- One of two pivots of a tilting work head, and the anchor for a friction lock. 300 a year.
- Datum: the head's end face, z = 0, z outwards.
- Head: 56 mm bore, 31 mm deep. A shoulder screw (8 mm shoulder, M6 thread) enters radially at z = −20, its shoulder ending 7 mm inside the bore's surface.
- Fixed cheek: 64 mm bore from z = 0 to 30. Oil arrives at z = 13.
- The pivot goes in from outside, through the cheek, once the head is in place.
- A lock disc lies on the cheek's outer face; its spigot reaches in to z = 27. Two 6 mm pins at 22 mm radius must key it to the pivot.
- An M10 screw on the axis pulls the disc inwards with about 6 kN.
- Loads: 3 kN radial, 40 N m from the disc.

The pivot must pass through the cheek before it enters the head, so it is stepped: 55.98 mm in the head, 63.96 mm in the cheek. Without the oil groove and the end chamfer, 21.5 mm of the large diameter bears. Bearing pressure is low, 3,000 / (64 × 21.5) = 2.2 MPa, and C45 will do. Both diameters are ground.

The large diameter starts at z = 0.5, so the shoulder never touches the head and the radial screw alone sets the position. That screw also takes the lock's pull: 6,000 N on an 8 mm shoulder is 119 MPa in shear.

The M10 thread runs from z = 5 to the outer end at z = 26, which gives 21 mm for the lock screw. The same thread serves to draw the pivot out. The end stops 1 mm short of the disc's spigot, so the disc can close on the cheek.

An oil groove 3 mm wide and 1 mm deep lies at z = 13. Two 5.98 mm holes hold the disc's pins by a press fit.

CAD program (build123d, mm):

```python
"""Left trunnion. A slip fit in the head, pinned by a shoulder screw; the thread of the lock screw also draws it out."""

from math import cos, radians, sin
from typing import NamedTuple
from build123d import *

PLAY = 0.04
SNUG = 0.02
TIGHT = 0.02
SET_ROOM = 0.5
PITCH = {3: 0.5, 4: 0.7, 5: 0.8, 6: 1, 8: 1.25, 10: 1.5, 12: 1.75, 20: 1, 38: 1.5}
SPAN = 166
TRUNNION_D = 64
STUB_D = 56
STUB_L = 30
LEFT_OIL_X = -179
STUB_OUT = 26


def polar(r, angle):
    return r * cos(radians(angle)), r * sin(radians(angle))


def circle(r, count, start=0):
    return [polar(r, start + 360 * k / count) for k in range(count)]


def on(place, points):
    return [place * Pos(*point) for point in points]


def level(z, down=False):
    """The plane at height z, looking up or down."""
    return Pos(0, 0, z) * Rot(180 * down, 0, 0)


DISC_PIN = circle(22, 2, 90)


class Holes(NamedTuple):
    """Like holes. The z of each place points out of the metal."""
    places: list
    d: float
    depth: float
    kind: str = "drill"  # or tap, ream, bore
    counterbore: tuple = None
    countersink: float = None

    @property
    def core(self):
        """Diameter and depth of the hole under a thread."""
        return round(self.d - PITCH[self.d], 1), self.depth + 3 * PITCH[self.d]

    @property
    def seats(self):
        """Where the screws' heads bear."""
        return [place * Pos(0, 0, -self.counterbore[1] if self.counterbore else 0) for place in self.places]


STUB_SCREW = Pos(0, 0, -20) * Rot(0, 90, 0) * level(STUB_D / 2)
STUB_HOLES = {"shoulder": Holes([STUB_SCREW], 8, 9, "ream"), "screw": Holes([STUB_SCREW], 6, 21, "tap"),
              "pin": Holes(on(level(STUB_OUT), DISC_PIN), 6 - TIGHT, 12, "ream")}


def outline(points, plane=Plane.XY):
    """A face through (u, v) or (u, v, corner radius)."""
    with BuildSketch(plane) as sketch:
        with BuildLine():
            Polyline([p[:2] for p in points], close=True)
        make_face()
        for u, v, *radius in points:
            if radius and radius[0]:
                fillet(sketch.vertices().sort_by_distance((u, v))[0], radius[0])
    return sketch.sketch


def half_section(points):
    """Half section of a turned piece, through (diameter, z), (diameter, z, chamfer) or (diameter, z, 0, radius)."""
    with BuildSketch(Plane.XZ) as sketch:
        add(Plane.XZ.to_local_coords(outline([(d / 2, z, *rest[1:]) for d, z, *rest in points], Plane.XZ)))
        for d, z, *rest in points:
            if rest and rest[0]:
                chamfer(sketch.vertices().sort_by_distance((d / 2, z))[0], rest[0])
    return sketch.sketch


def turn(points):
    revolve(half_section(points), Axis.Z)


def groove(d, z, width=3, depth=1):
    """Four points of a half section, in a journal of diameter d."""
    return (d, z - width / 2), (d - 2 * depth, z - width / 2), (d - 2 * depth, z + width / 2), (d, z + width / 2)


def drill(table):
    for holes in table.values():
        steps = [(holes.d, holes.depth), holes.counterbore, holes.core if holes.kind == "tap" else None]
        with Locations(*[place * Pos(0, 0, 1) for place in holes.places]):
            for d, depth in filter(None, steps):
                Cylinder(d / 2, depth + 1, align=(Align.CENTER, Align.CENTER, Align.MAX), mode=Mode.SUBTRACT)
        if holes.countersink:
            with Locations(*holes.places):
                CounterSinkHole(holes.d / 2, holes.countersink / 2, holes.depth, 90)


STUB_THREAD, STUB_CORE = 5, 0.5

d = TRUNNION_D - PLAY
with BuildPart() as trunnion:
    turn([(0, -STUB_L), (STUB_D - SNUG, -STUB_L, 1), (STUB_D - SNUG, SET_ROOM), (d, SET_ROOM), *groove(d, -LEFT_OIL_X - SPAN), (d, STUB_OUT, 1),
          (10, STUB_OUT), (10, STUB_THREAD), (8.5, STUB_THREAD), (8.5, STUB_CORE), (0, STUB_CORE)])
    drill(STUB_HOLES)

result = trunnion.part
```
